At the back of a robot's elbow, an opening gives access to two belt drives. It needs a cover.

- Datum: the elbow's roll axis, with y to the left, z up, and the housing's flat rear face as zero depth.
- The opening is bounded by tangents round (−40, −36) R 7, (82, −36) R 7, (86, 80) R 3, (35.4, −7.7) R 101 and (−2, 46) R 45.
- Six M4 threads, 9 mm deep, are spaced evenly along a line 4.3 mm outside its edge, the first at (−31.1, −47.3). Button-head screws, 7.6 mm across, are used there.
- The face round the opening is 9 mm wide at the top and sides.
- A turning shaft end comes within 3 mm of the face, from inside.
- Cement dust, splashes and wash water; no load except a hand leaning on it.
- It comes off whenever a belt is tensioned.
- 50 a year.

Fifty covers a year won't pay for a mould, and the outline has five arcs. PA12 printed from powder needs no tooling and takes knocks.

The rim is 3 mm thick and covers the 9 mm face to about 0.5 mm from its edge, which makes the cover about 153 x 153 mm. Six 4.5 mm holes match the threads, and flange sealant under the rim keeps water out. A flat sheet of that size would give under a hand, and a shaft turns just behind it. So the middle is raised to 7 mm and hollowed 4.5 mm deep from behind, which leaves a skin of 2.5 mm on a wall of about 2 mm. The step stiffens the cover, and the hollow brings the gap to the shaft end to 7.5 mm.

The raised part starts 9 mm inside the edge, 1 mm clear of the screw heads. Its rim is rounded by 2 mm and the outer edge by 1 mm, so mortar wipes off.

CAD program (CadQuery, mm):

```python
"""Rear cover. The brief's y and z are x and y here; the housing's rear face is z = 0, and the cover stands out from it toward -z."""

import math
import cadquery as cq

STOCK = 3  # machining allowance on castings
CLEARANCE = {3: 3.4, 4: 4.5, 5: 5.5, 6: 6.6, 8: 9, 12: 13.5, 16: 18.5}


def polar(radius, angle, centre):
    return centre[0] + radius * math.cos(math.radians(angle)), centre[1] + radius * math.sin(math.radians(angle))


def bearing_of(a, b):
    """The direction from a to b."""
    return math.degrees(math.atan2(b[1] - a[1], b[0] - a[0]))


def grown(circles, by):
    return [(u, v, r + by) for u, v, r in circles]


def tangents(circles):
    """An outline is a band laid anticlockwise round circles (u, v, r). For each circle: where the band arrives, its middle, where it leaves."""
    normals = [bearing_of(a, b) - math.degrees(math.acos((a[2] - b[2]) / math.dist(a[:2], b[:2]))) for a, b in zip(circles, circles[1:] + circles[:1])]
    arcs = []
    for k, (u, v, r) in enumerate(circles):
        sweep = (normals[k] - normals[k - 1]) % 360
        arcs.append([polar(r, normals[k - 1] + sweep * part, (u, v)) for part in (0, 0.5, 1)])
    return arcs


def band(circles, level=0):
    arcs = tangents(circles)
    outline = cq.Workplane("XY", origin=(0, 0, level)).moveTo(*arcs[0][0])
    for arc, following in zip(arcs, arcs[1:] + arcs[:1]):
        outline = outline.threePointArc(arc[1], arc[2]).lineTo(*following[0])
    return outline.wire()


def spaced(circles, count, first=0.0):
    """Points at even steps along an outline."""
    line = band(circles).val()
    return [(round(p.x, 1), round(p.y, 1)) for p in (line.positionAt((k + first) / count) for k in range(count))]


HOUSE_BACK = -154
HOUSE_RIGHT = -58
HOUSE_LEFT = 100
HOUSE_ROWS = [(HOUSE_BACK - STOCK, -135, 92, 100, 54), (-115, -137, 91, 107, 46), (-60, -141, 72, 108, 38), (0, -146, 55, 102, 40), (60, -149, 40, 94, 46), (105, -144, 29, 87, 50), (130, -131, 22, 82, 52)]
ROOF_RADIUS, ROOF_CROWN = 110, 6


def house_outline(belly, edge, ridge, shoulder):
    right, left = HOUSE_RIGHT + 2, HOUSE_LEFT - 2
    eave, top = (left - 12, edge - 12, 12), (right + shoulder, ridge - shoulder, shoulder)
    (_, _, a), (b, _, _) = tangents([eave, top])
    crown = polar(ROOF_CROWN - ROOF_RADIUS, bearing_of(a, b) - 90, ((a[0] + b[0]) / 2, (a[1] + b[1]) / 2))
    return [(right + 16, belly + 16, 16), (left - 16, belly + 16, 16), eave, (*crown, ROOF_RADIUS), top]


REAR_COVER = grown(house_outline(-52, *HOUSE_ROWS[0][2:]), -0.5)
REAR_SCREWS, REAR_RIM, REAR_FLANGE = spaced(grown(REAR_COVER, -4.2), 6, 0.3), 8.5, 3

flange = band(REAR_COVER).extrude(-REAR_FLANGE).faces("<Z").edges().fillet(1)
dome = band(grown(REAR_COVER, -REAR_RIM - 0.5), -REAR_FLANGE + 1).extrude(-7 + REAR_FLANGE - 1).faces("<Z").edges().fillet(2)
hollow = band(grown(REAR_COVER, -REAR_RIM - 2.6)).extrude(-4.5)
screw_holes = cq.Workplane("XY").pushPoints(REAR_SCREWS).circle(CLEARANCE[4] / 2).extrude(-REAR_FLANGE)

result = flange.union(dome).cut(hollow).cut(screw_holes)
```
